The gear before a servo's output carries the highest tooth load of those that run on pins. Yearly need: 15,000.

It turns on a fixed 1.2 pin and rests on the gear below, which is our datum, z = 0. The roof is at 4.05, less a 0.1 shim and 0.05 of float.

Driver, 5.4 away: 11 teeth, module 0.2, shift +0.4, up to z = 1.4. A boss on the same axis, 2.6 across, starts at z = 1.55.
Driven output wheel, 6.3 away on the opposite side: 32 teeth, module 0.3, shift -0.4, addendum 0.8 module, z = 1.43 to 3.93. Its shaft below the wheel is 3.5 across.

Pressure angle 20°, backlash 0.02 and 0.01, reductions 3.91 and 3.2. Peak torque is 0.18 N m, in both directions, at up to 550 rpm, greased. Play here shows at the output, so keep it small.

At peak the pinion's teeth carry 0.18 / 0.0015 = 120 N, so the steel is 16MnCr5, case-hardened, and the pinion uses all the height there is. The gear is 3.9 long: 1.3 of wheel and 2.6 of pinion.

Reduction and centre distance give 43 teeth on the wheel and 10 on the pinion. With a shortened addendum the wheel is 8.76 across. It passes the output shaft with 0.17 to spare and runs 0.25 under the boss. The pinion is shifted outward by 0.4, which thickens its roots and leaves 0.7 of rim round the pin.

The pinion stands directly on the wheel, where a hob couldn't run out, so both are moulded as one in steel powder. The bore is reamed to 1.2 H7 before hardening, since it is too small to grind. Hardening can draw it tight on the pin, and a tight one is then lapped on a wire to a plug gauge. It bears on the pin over 3.8 mm, which limits tilt and with it the play at the output.

CAD program (build123d, mm):

```python
"""Third gear."""

import math
from build123d import *

STAGES = [(0.15, 10, 49, 0.4, 1, 0.05), (0.15, 15, 57, 0.3, 0.9, 0.04), (0.2, 11, 43, 0.4, 0.8, 0.02), (0.3, 10, 32, 0.4, 0.8, 0.01)]
PRESSURE_ANGLE = 20
PINION_ADDENDUM, WHEEL_DEDENDUM, TIP_CLEARANCE, ROOT_ROUND = 0.9, 1.25, 0.25, 0.4  # in modules
MIDDLE_PIN_D = 1.2
SHORT_PIN_D = 1
PIN_LEAD_IN = 0.1
GEAR_BORES = (MIDDLE_PIN_D + 0.03, SHORT_PIN_D, MIDDLE_PIN_D)  # H7; the fast gear runs freer, since its play doesn't reach the output
WHEEL_FACES = (0.6, 0.6, 1.3)
GEAR_LENGTHS = (2.4, 2.1, 3.9)
BELL_D = 3.6
BELL_H = 1.5
BELL_BORE = 2.6
UP = (Align.CENTER, Align.CENTER, Align.MIN)


def polar(radius, degrees):
    return radius * math.cos(math.radians(degrees)), radius * math.sin(math.radians(degrees))


def tip_radius(module, teeth, shift, addendum):
    return module * (teeth / 2 + shift + addendum)


def gear_sketch(module, teeth, shift, addendum, dedendum, backlash, turn=0):
    """Involute spur teeth, one of them centred on the angle turn. Each flank runs into the root by a round, without a corner."""
    alpha, pitch, round_r = math.radians(PRESSURE_ANGLE), 360 / teeth, ROOT_ROUND * module
    base, tip, root = module * teeth / 2 * math.cos(alpha), tip_radius(module, teeth, shift, addendum), module * (teeth / 2 + shift - dedendum)
    base_half = (math.pi / 2 + 2 * shift * math.tan(alpha) - backlash / 2 / module) / teeth + math.tan(alpha) - alpha

    def involute(roll):
        """Radius and half the tooth's angle, where so much has rolled off the base circle."""
        return math.hypot(base, roll), math.degrees(base_half - roll / base + math.atan(roll / base))

    centre_roll, tip_roll = (math.sqrt(max(r**2 - base**2, 0)) for r in (root + round_r, tip))
    start = max(centre_roll - round_r, 0)
    flank = [involute(start + (tip_roll - start) * share) for share in (0, 0.35, 0.55, 0.8, 1)]
    if start:
        foot, root_half = flank[0], involute(centre_roll)[1] + math.degrees(round_r / base)
    else:  # radial under the base circle
        foot, root_half = (math.sqrt(root**2 + 2 * root * round_r), flank[0][1]), flank[0][1] + math.degrees(math.asin(round_r / (root + round_r)))
    with BuildLine(mode=Mode.PRIVATE) as tooth:
        for side in (-1, 1):
            RadiusArc(polar(root, side * root_half), polar(foot[0], side * foot[1]), -side * round_r)
            if not start:
                Line(*[polar(r, side * half) for r, half in (foot, flank[0])])
            for arc in (flank[:3], flank[2:]):
                ThreePointArc(*[polar(r, side * half) for r, half in arc])
        Line(polar(tip, -flank[-1][1]), polar(tip, flank[-1][1]))
        Line(polar(root, root_half), polar(root, pitch - root_half))
    with BuildSketch(mode=Mode.PRIVATE) as sketch:
        make_face([edge.rotate(Axis.Z, turn + k * pitch) for k in range(teeth) for edge in tooth.edges()])
    return sketch.sketch


def pinion_sketch(stage):
    """Turned to mesh with its wheel, which lies along x."""
    module, teeth, wheel, shift, addendum, backlash = STAGES[stage]
    return gear_sketch(module, teeth, shift, PINION_ADDENDUM, addendum + TIP_CLEARANCE, backlash, 0 if wheel % 2 else 180 / teeth)


def wheel_sketch(stage):
    module, _, teeth, shift, addendum, backlash = STAGES[stage]
    return gear_sketch(module, teeth, -shift, addendum, WHEEL_DEDENDUM, backlash)


def lead_in_ring(radius, z, size):
    """What a 45 degree chamfer takes off the tips of teeth that end at z."""
    with BuildPart(mode=Mode.PRIVATE) as ring:
        with BuildSketch(Plane.XZ):
            Polygon((radius - 2 * size, z + size), (radius + size, z - 2 * size), (radius + size, z + size), align=None)
        revolve(axis=Axis.Z)
    return ring.part


def pinion_lead_in(stage, z):
    module, teeth, _, shift, *_ = STAGES[stage]
    return lead_in_ring(tip_radius(module, teeth, shift, PINION_ADDENDUM), z, module / 2)


def gear_mouth(index, floor):
    """What is hollow under a compound gear's bore: the pin's lead-in, over a bell if floor is its depth."""
    with BuildPart(mode=Mode.PRIVATE) as mouth:
        with Locations((0, 0, floor)):
            Cone(GEAR_BORES[index] / 2 + PIN_LEAD_IN, GEAR_BORES[index] / 2, PIN_LEAD_IN, align=UP)
        if floor:
            Cylinder(BELL_BORE / 2, floor, align=UP)
    return mouth.part


bore = GEAR_BORES[2]
index = 2
bore = bore
floor = 0

with BuildPart() as gear:
    extrude(pinion_sketch(index + 1), amount=GEAR_LENGTHS[index], dir=(0, 0, 1))
    add(pinion_lead_in(index + 1, GEAR_LENGTHS[index]), mode=Mode.SUBTRACT)
    extrude(wheel_sketch(index), amount=WHEEL_FACES[index], dir=(0, 0, 1))
    if floor:
        Cylinder(BELL_D / 2, BELL_H, align=UP)
    add(gear_mouth(index, floor), mode=Mode.SUBTRACT)
    Hole(bore / 2)

result = gear.part
```
